Users of a spectrophotometer lift, turn and drop this part by hand to bring one of four cell types into a 5 mm beam: 12.5 mm cuvettes lit 15 mm above their base, cells 12.5 mm wide and up to 52.5 mm long, and 1 inch square and round cells. From its axis and the floor of a round well 125 mm across, the beam crosses the axis 20 mm up; two fixed keys, 9.1 mm wide and 7 mm high, stand at 60.4 mm radius, square to the beam, and magnets under the floor at 50 mm radius, 45° from the beam, pull with 6 N on two magnets that the part carries on 20 mm spacers, 3 mm above the floor. Five leaf springs, two of them for the long cell, press the cells with 2.6 N each; it is rinsed with water or 70% ethanol, and 3,000 are made yearly.

Four cell types on one beam suggest a turret with a pocket every 90°. As the beam crosses the axis, it also passes the opposite pocket: the cuvette's lies opposite the 1 inch square one, the long one opposite the round one. The long one also reaches 4 mm past the axis, so a cell left in it stands across the beam when a cuvette or a 1 inch square cell is measured. Any second cell in the beam adds its own absorbance to the reading, so the turret must hold only the cell that is measured, and the user's instructions must say so. It is moulded in black acetal, which stands rinsing and ethanol, as a 2 mm shell open from below.

The pockets' floors lie 5 mm above the well's, which puts the beam 15 mm up a cuvette. At the floor the pockets measure 12.65, 52.8 and 25.6 mm; they widen upward and end in a flared lead-in. The long one runs into the 33 mm knob, which keeps the body to 124 mm.

Two crossed slots, cut from below, let the beam through. At beam height they are 7.4 mm wide for 5 mm of light. Their ends also drop over the keys with 0.2 mm on each side, or 0.2° at that radius. Like the springs' slots they open downward, so the mould needs no side cores.

Bosses 28 mm above the well's floor take the springs and the magnets' spacers. Pulling out the long cell takes about 2 x 0.3 x 5.2 = 3.1 N at a friction of 0.3, so the 6 N magnets keep the holder down.

The model, in build123d:

```python
"""Cell holder. Its axis is the z axis; the well's floor lies at z = 60 and the beam at z = 80."""

from math import cos, radians, sin, tan
from build123d import *

BEAM_Z = 80
WELL_Z = 60
HOLDER_D, HOLDER_Z, KNOB_D, KNOB_H, HOLDER_WALL = 124, 100, 33, 17, 2
CELL_Z, POCKET_R = BEAM_Z - 15, 34
CUVETTE, LONG_CELL, INCH_CELL = 12.65, 52.8, 25.6  # pockets for 10 mm, 50 mm and 1 inch cells
BEAM_WAY = 9.6
LEAD_IN = 2.2
MAGNET_R = 50
LEAF_T = 0.3
LEAF_R = 1.8
LEAF_Z = 88
LEAF_RUNS, LEAF_BENDS, LEAF_HOLE = (8, 11, 3), (70, 35), 4
LEAF_INTO = 0.3
LEAF_REACH = LEAF_RUNS[0] - LEAF_HOLE + LEAF_R + LEAF_T + LEAF_RUNS[1] * cos(radians(LEAF_BENDS[0])) - LEAF_INTO
PILOT = 2.4
CUT = Mode.SUBTRACT


def polar(centre, r, angle):
    return centre[0] + r * cos(radians(angle)), centre[1] + r * sin(radians(angle))


def spots(place, points):
    return [tuple((place * Pos(*p)).position)[:2] for p in points]


MAGNETS = [polar((0, 0), MAGNET_R, 45 + 90 * k) for k in range(4)]
LEAVES = [Rot(0, 0, a) * Location((r, -width / 2 - LEAF_REACH, LEAF_Z), 90)
          for a, r, width in ((0, POCKET_R, 12.5), (90, 15, 12.5), (90, 37, 12.5), (180, POCKET_R, 25.4), (270, POCKET_R, 25.4))]


def rect(x0, x1, y0, y1, r=0):
    with BuildSketch() as sketch:
        with Locations(((x0 + x1) / 2, (y0 + y1) / 2)):
            RectangleRounded(x1 - x0, y1 - y0, r) if r else Rectangle(x1 - x0, y1 - y0)
    return sketch.face()


def patch(at, w, h, r=0):
    return rect(at[0] - w / 2, at[0] + w / 2, at[1] - h / 2, at[1] + h / 2, r)


def prism(face, z0, z1, draft=0):
    """The face, extruded from z0 to z1; it narrows toward z1."""
    face, way = face if face.normal_at().Z > 0 else -face, (0, 0, abs(z1 - z0))
    solid = Solid.extrude_taper(face, way, draft) if draft else Solid.extrude(face, way)
    return Pos(0, 0, z0) * (solid if z1 > z0 else solid.mirror(Plane.XY))


def pins(points, d, z0, z1, draft=0):
    """Round bosses or holes, d across at z0; they narrow toward z1."""
    h, planes = abs(z1 - z0), [Plane((x, y, z0), (1, 0, 0), (0, 0, z1 - z0)) for x, y in points]
    return [Solid.make_cone(d / 2, d / 2 - h * tan(radians(draft)), h, p) if draft else Solid.make_cylinder(d / 2, h, p) for p in planes]


def pin(d, z0, z1, draft=0, at=(0, 0)):
    return pins([at], d, z0, z1, draft)[0]


def pockets(grow, z0, z1, draft, r=0):
    """For 10 mm, long, inch square and inch round cells."""
    squares = (((POCKET_R, 0), CUVETTE, CUVETTE), ((0, LONG_CELL / 2 - 4), CUVETTE, LONG_CELL), ((-POCKET_R, 0), INCH_CELL, INCH_CELL))
    return [prism(patch(at, w + 2 * grow, h + 2 * grow, r), z0, z1, draft) for at, w, h in squares] + [pin(INCH_CELL + 2 * grow, z0, z1, draft, (0, -POCKET_R))]


def turret(depth):
    """The cell holder's form at a depth under its skin."""
    grow, knob = 2 * depth, pin(KNOB_D - 2 * depth, HOLDER_Z - 8, HOLDER_Z + KNOB_H - depth, 1)
    with BuildPart() as part:
        add(pin(HOLDER_D - grow, WELL_Z, HOLDER_Z - depth, 0.6))
        add([Rot(0, 0, 22.5 + 45 * k) * prism(rect(55 - depth, 70, -10 - depth, 10 + depth, 2 + depth), HOLDER_Z + 1, HOLDER_Z - 6 - depth, 2) for k in range(8)], mode=CUT)
        add(pin(90 + grow, HOLDER_Z + 1, HOLDER_Z - 3 - depth, 10) - pin(76 - grow, HOLDER_Z - 6, HOLDER_Z + 2, 10), mode=CUT)
        add(pockets(LEAD_IN + depth, HOLDER_Z, HOLDER_Z - 5.6, 20, LEAD_IN + depth), mode=CUT)
        add(knob)
        add(pockets(depth, CELL_Z - depth, HOLDER_Z + KNOB_H + 1, -0.5), mode=CUT)
    return part.part


def holder_slots():
    """The beam's two ways, whose ends are the notches that index it, and a slot for each spring."""
    return ([Rot(0, 0, a) * prism(patch((0, 0), 140, BEAM_WAY), WELL_Z - 1, BEAM_Z + 6, 3) for a in (0, 90)]
            + [leaf * prism(rect(LEAF_REACH - 5, LEAF_REACH + 3.2, -5, 5), -29, -1, 3) for leaf in LEAVES])


screws = [spots(leaf, [(0, 0)])[0] for leaf in LEAVES]
with BuildPart() as part:
    add(turret(0))
    add(turret(HOLDER_WALL), mode=CUT)
    add(pockets(1.3, HOLDER_Z + KNOB_H, HOLDER_Z + KNOB_H - 2, 30)[1], mode=CUT)
    for slot in holder_slots():
        add(slot, mode=CUT)
    add(turret(1) & Compound(pins(screws + MAGNETS[::2], 6, LEAF_Z, HOLDER_Z, -1)))
    add(pins(screws, PILOT, LEAF_Z, LEAF_Z + 7) + pins(MAGNETS[::2], PILOT, LEAF_Z, LEAF_Z + 9), mode=CUT)

result = part.part
```
